A lid is needed for the right neck housing of an exoskeleton, which holds a pivot bearing of the head linkage beside the wearer's neck; six a year, for indoor use, with no load but handling. Measured from the head's pitch axis as (backward, up), the housing's open face has corners at (34, -17.4), (34, -9), (22, -1), (13, 24), (-13, 24), (-31, -8) and (-31, -17.4), the upper five rounded by 6, 8, 8, 10 and 12 mm, and lies 169.5 mm from the wearer's mid-plane. Two posts with 1.7 mm pilot holes end at that face, at (-21, -7) and (21, -8); the shoulder drum rises from below, so nothing may cross the sloping plane through 172 mm out at -14 and 155 mm out at -37.

With no load to carry, the lid only has to close the housing and keep clear of the drum. It is a 2.5 mm plate that follows the housing's outline, printed in PA12 powder, since six a year justify no tool, then filled and painted to match.

Its lower edge is cut along the drum's sloping plane, so it continues the housing's bevel without a step. The outer edge is rounded by 1.8 mm, except along that cut, where it stays a blunt corner.

Two 2.4 mm holes take 2.2 mm tapping screws into the posts. Their heads sit in recesses only 0.6 mm deep, which leaves 1.9 mm of nylon under each. A raised disc, 30 mm across and 2 mm high, stands on the outer face.

CAD program (build123d, mm):

```python
"""Right neck lid."""

import math
from build123d import *

HEAD_SINK = 0.6
NECK_BOX = (125, 172)
CLEAR = {1.6: 1.8, 2: 2.4, 2.5: 2.9, 3: 3.4, 4: 4.5, 5: 5.5, 6: 6.6, 8: 9}
X = Vector(1, 0, 0)
Y = Vector(0, 1, 0)
HERE = Location()
CUT = Mode.SUBTRACT


def frame(origin, x_dir, z_dir):
    return Plane(Vector(origin), Vector(x_dir), Vector(z_dir)).location


def chamfered(profile):
    """A turned profile of (r, z) points; a third number breaks that corner."""
    out = []
    for before, p, after in zip([profile[-1], *profile], profile, [*profile[1:], profile[0]]):
        steps = [(q, p[2] / math.dist(p[:2], q[:2])) for q in (before, after)] if len(p) > 2 else [(p, 0)]
        out += [(p[0] + (q[0] - p[0]) * t, p[1] + (q[1] - p[1]) * t) for q, t in steps]
    return out


def outline(points):
    """A polygon; a third number rounds that corner."""
    with BuildSketch() as shape:
        Polygon(*[p[:2] for p in points], align=None)
        for p in points:
            if len(p) > 2 and p[2]:
                fillet(shape.vertices().sort_by_distance((*p[:2], 0))[0], p[2])
    return shape.sketch


def raised(sketch, lo, hi, at=HERE, mode=Mode.ADD):
    extrude(at * Pos(0, 0, lo) * sketch, amount=hi - lo, dir=Plane(at).z_dir, mode=mode)


def prism(points, lo, hi, at=HERE, mode=Mode.ADD):
    raised(outline(points), lo, hi, at, mode)


def turned(profile, at=HERE, mode=Mode.ADD):
    revolve(at * Plane.XZ.location * outline(chamfered(profile)), Axis(at.position, Plane(at).z_dir), mode=mode)


def disc(d, lo, hi, at=HERE, mode=Mode.ADD, bore=0):
    turned([(bore / 2, lo), (d / 2, lo), (d / 2, hi), (bore / 2, hi)], at, mode)


SIDE, FRONT = frame((0, 0, 0), Y, X), frame((0, 0, 0), X, -Y)  # sketches in (y, z) along x, and in (x, z) along -y
NECK_OUTLINE = [(34, -37, 6), (34, -9, 6), (22, -1, 8), (13, 24, 8), (-13, 24, 10), (-31, -8, 12), (-31, -26, 6), (-20, -37, 6)]  # y, z about the pitch axis
NECK_POSTS = [(-21, -7), (21, -8)]
NECK_LID = 2.5
NECK_BEVEL = [(NECK_BOX[1], -14), (NECK_BOX[1] - 17, -37)]


def neck_bevel(inset=0):
    (x0, z0), (x1, z1) = NECK_BEVEL
    prism([(x0 - inset, z0), (x1 - inset, z1), (x0 + 5, z1), (x0 + 5, z0)], -50, 50, FRONT, CUT)


side = -1

with BuildPart() as lid:
    prism(NECK_OUTLINE, NECK_BOX[1] - NECK_LID, NECK_BOX[1], SIDE)
    fillet(lid.edges().group_by(Axis.X)[-1], 1.8)
    neck_bevel()
    turned([(0, 0), (15, 0), (15, 2, 1), (0, 2)], SIDE * Pos(0, 4, NECK_BOX[1]))
    for y, z in NECK_POSTS:
        disc(CLEAR[2], *NECK_BOX, SIDE * Pos(y, z), CUT)
        disc(4.6, NECK_BOX[1] - HEAD_SINK, NECK_BOX[1], SIDE * Pos(y, z), CUT)
    if side < 0:
        mirror(about=Plane.YZ, mode=Mode.REPLACE)

result = lid.part
```
